- Inside a solar laminate, this conductor links the ends of two neighbouring cell columns, so that 6.33 A comes up one and goes down the other.
- The column centres are 183.5 mm apart. Each column sends out eleven flat wires at 15 mm pitch, which end 5.8 mm beyond the cells' edge and lie level with the cells' back.
- The wires are soldered on from behind.
- The glass ends 25 mm beyond the cells' edge, and live metal must stay 14 mm inside it.
- Between the wires' underside and the glass there is 0.7 mm, filled with film.
- The next such conductor is centred 367 mm along and must not touch this one.
- Its front must look black.
- −40 to +85 °C, sealed in. Yearly need: 6,000,000.

A flat strip does the whole job: tinned copper, 339.5 × 5 × 0.4 mm, sheared to length from the reel. The strip comes dark on the front and tinned behind.

The length is the 183.5 mm between columns, plus 150 mm across the wires, plus 3 mm beyond the last wire at each end. It leaves 27.5 mm to the next ribbon.

Placed 2 mm off the cells, the 5 mm width gives each wire a 3.8 mm solder lap. It ends 18 mm inside the glass edge, so the creepage has 4 mm to spare.

At 0.4 mm thick it leaves 0.3 mm of film in front. The section is 2 mm². Current builds up under each column, so the loss is about 6.33² × 8.9 × 10⁻⁶ Ω/mm × 133 mm = 0.05 W.

The part in FreeCAD (millimetres):

```python
"""End ribbon."""

import FreeCAD as App
import Part
from FreeCAD import Vector

CELL_W = 182
COLUMN_GAP = 1.5
WIRES, WIRE_PITCH = 11, 15
END_RIBBON_W = 5
RIBBON_OVER = 3
RIBBON_T = 0.4
COLUMN_PITCH = CELL_W + COLUMN_GAP
WIRE_XS = [(i - (WIRES - 1) / 2) * WIRE_PITCH for i in range(WIRES)]
END_RIBBON_L = COLUMN_PITCH + 2 * (WIRE_XS[-1] + RIBBON_OVER)

ribbon = Part.makeBox(END_RIBBON_L, END_RIBBON_W, RIBBON_T,
                      Vector(-END_RIBBON_L / 2, -END_RIBBON_W / 2, 0))

result = ribbon
Part.show(result)
```
